Each of two joints in a desktop robot arm turns on a servo at one side and on this pin at the other. Datum: the outer face of the link that holds the pin, z outward.

- The link has a plain 4.7 mm hole, 5.2 mm deep in one place of use and 5.6 mm in the other.
- A fork plate turns on the pin, from z = 1.6 to 4.0. Its bore is 6.3 mm, open at one side with a 5.7 mm mouth.
- The pin goes in through that bore once the fork is in place, and stays in the link for good.
- It keeps the plate from moving outward. For service the plate slides inward to z = 0.3 and springs off sideways.
- Side load at the plate: 5 N, when a pupil blocks the arm.
- Slow part-turns, dry, no lubricant.
- 200 a year.

A load of 5 N and slow part-turns need no metal or bought bearing, so the pin is printed in PLA: solid, head on the bed, in 0.1 mm layers for a smooth journal.

The journal is 6 mm, which gives 0.3 mm play in the bore and 0.3 mm of hold behind the mouth. It runs plain for 4.5 mm, so the plate has 0.5 mm to the head and can slide inward and spring off anywhere along it. The 8 mm head is wider than the bore and keeps the plate on.

The shank is 4.5 × 5 mm: 0.2 mm of room on the diameter for glue, and short enough for the shallower hole. The step from 4.5 to 6 mm seats on the link's face and sets the depth.

The load acts 2.8 mm out from that face, so the shank's root sees 5 × 2.8 / 8.9 mm³ = 1.6 MPa. That is low even across the layers.

The model, in build123d:

```python
"""Pivot pin. z = 0 is the shoulder that bears on the link."""

from build123d import *

LEAD_IN = 0.3
JOURNAL_D, JOURNAL_L, PIN_HEAD_D, PIN_HEAD_T = 6, 4.5, 8, 2
SHANK_D = 4.5
SHANK_L = 5
LOW = (Align.CENTER, Align.CENTER, Align.MIN)
HIGH = (Align.CENTER, Align.CENTER, Align.MAX)

with BuildPart() as pin:
    Cylinder(JOURNAL_D / 2, JOURNAL_L, align=LOW)
    with Locations((0, 0, JOURNAL_L)):
        Cylinder(PIN_HEAD_D / 2, PIN_HEAD_T, align=LOW)
    chamfer(pin.edges().filter_by(GeomType.CIRCLE).group_by(Axis.Z)[-1], LEAD_IN)
    # Shank
    Cylinder(SHANK_D / 2, SHANK_L, align=HIGH)
    chamfer(pin.edges().group_by(Axis.Z)[0], LEAD_IN)

result = pin.part
```
